Two of these carry the front motors of a small quadcopter, one on each side, and one part should serve both; that makes 12,000 a year. From the middle of the board stack, nose toward -y, the left motor's axis is at (80, -25). Its base has four M2 threads on a 12 mm circle, at 45° to a line that runs outward 7.6° toward the nose; a 4 mm clip and the shaft's end stand 1.6 mm out of its underside, and its bell is 18.5 mm across. The root lies between two plates 3 mm apart, where M2 screws pass at (20, -17) and (10, -18.5). An M2 stack screw at (10, -10) and a 2.5 mm dowel at (10, -4) stay in place when the arm is changed. Thrust is 3.7 N upward, and the motor may wander by no more than 1 mm to either side.

The arm is a flat 3 mm plate of 7075-T6, which fills the gap and has no top or bottom, so turning it over makes the right arm. It is laser-cut; the two slots at the root are machined afterwards.

The two screw holes are only 10 mm apart, and their clearance would let the motor move at least 1.3 mm. A 2.54 mm fork on the dowel, 16 mm from the outer screw, holds it to about 0.5 mm. The stack screw gets a 2.4 mm slot parallel to the fork. Both are open, so the arm slides off them.

The beam tapers from 7.6 to 5.8 mm. Near the plates' edge the stress is 3.7 x 55.5 / 11.4 = 18 MPa, and the tip rises 0.2 mm. At the motor a 6 mm hole clears the clip and the shaft's end. The tip runs on 6 mm beyond the bell, with a triangular window in it, so that the arm meets an obstacle before the motor does.

The part in CadQuery (millimetres):

```python
"""Front arm, as it lies on the left. The origin is on the motor's axis, at the arm's underside, and x runs outward along the arm;
the root's corners, the inner root screw, the stack screw and the dowel are given in the plan, from the middle of the board stack,
and the outer root screw by its distance from the motor's axis, FRONT_REACH."""

import math
import cadquery as cq

CLEARANCE = 2.2
ARM_T = 3
FRONT_MOTOR, FRONT_ANGLE, FRONT_REACH = (80, -25), -7.6, 60.5
FRONT_POST = (10, -18.5)
STACK = 20
STACK_HOLE = (STACK / 2, -STACK / 2)
FORK_W = 2.54
DOWEL, FORK_ANGLE, STACK_SLOT = (10, -4), 51, 2.4
MOTOR_CIRCLE = 12
SHAFT_RELIEF = 6
ARM_TIP = [(-15, -2.9, 18), (-8.2, -3.9, 4), (-5.4, -7.4, 2.6), (0, -5, 3), (5.2, -7.5, 2.5), (7.6, -3.4, 2.5), (16, -3.4, 0.9), (12.6, 2.2, 9),
           (5, 7.2, 2.6), (0, 5, 3), (-5.4, 7.4, 2.6), (-8.2, 3.9, 4), (-15, 2.9, 18)]
ARM_WINDOW = [(8.4, -1.7, 0.8), (13.2, -1.7, 0.8), (8.4, 3.2, 0.8)]
ARM_NECK, ARM_SHOULDER = (24, 2.9), (5, 3.8)  # from the outer root screw: distance outward, half width
FRONT_ROOT = [(16.3, -11, 5), (13.3, -6.3, 4), (13.3, -4, 1.5), (10.8, -0.8, 0.5), (7.3, -3.6, 0.5), (7.3, -21.6, 2), (18, -21, 6)]


def rounded(corners):
    """A closed outline of straight lines, with the given radius at each corner."""
    outline = cq.Workplane("XY")
    for k, (x, y, radius) in enumerate(corners):
        here = cq.Vector(x, y)
        back, on = ((cq.Vector(*corners[j % len(corners)][:2]) - here).normalized() for j in (k - 1, k + 1))
        half = back.getAngle(on) / 2
        run = radius / math.tan(half)
        crown = here + (back + on).normalized() * (radius / math.sin(half) - radius)
        start, end = here + back * run, here + on * run
        outline = outline.lineTo(start.x, start.y) if k else outline.moveTo(start.x, start.y)
        outline = outline.threePointArc(crown.toTuple(), end.toTuple())
    return outline.close()


def on_arm(at):
    """A point of the plan in the coordinates of the arm."""
    x, y = at[0] - FRONT_MOTOR[0], at[1] - FRONT_MOTOR[1]
    a = math.radians(FRONT_ANGLE)
    return x * math.cos(a) + y * math.sin(a), y * math.cos(a) - x * math.sin(a)


def motor_holes():
    return [(MOTOR_CIRCLE / 2 * math.cos(a), MOTOR_CIRCLE / 2 * math.sin(a)) for a in map(math.radians, (45, 135, 225, 315))]


def arm_blank():
    flank = [(out - FRONT_REACH, half, 30) for out, half in (ARM_NECK, ARM_SHOULDER)]
    corners = ARM_TIP + flank + [(*on_arm((x, y)), r) for x, y, r in FRONT_ROOT] + [(x, -y, r) for x, y, r in reversed(flank)]
    screws = motor_holes() + [(-FRONT_REACH, 0), on_arm(FRONT_POST)]
    return (
        rounded(corners).extrude(ARM_T)
        .cut(rounded(ARM_WINDOW).extrude(ARM_T))
        .cut(cq.Workplane("XY").pushPoints(screws).circle(CLEARANCE / 2).extrude(ARM_T))
        .cut(cq.Workplane("XY").circle(SHAFT_RELIEF / 2).extrude(ARM_T))
    )


def arm_slot(at, width, length=7):
    """An open slot round the stack screw or the dowel: the arm slides out with the boards in place."""
    a = math.radians(FORK_ANGLE)
    run = length / 2 - 0.3
    middle = on_arm((at[0] - run * math.cos(a), at[1] + run * math.sin(a)))
    return cq.Workplane("XY").pushPoints([middle]).slot2D(length + width, width, -FORK_ANGLE - FRONT_ANGLE).extrude(ARM_T)


# Two screws clamp the root, and its fork on the dowel keeps the propellers' discs at least 3 apart.
result = arm_blank().cut(arm_slot(STACK_HOLE, STACK_SLOT)).cut(arm_slot(DOWEL, FORK_W))
```
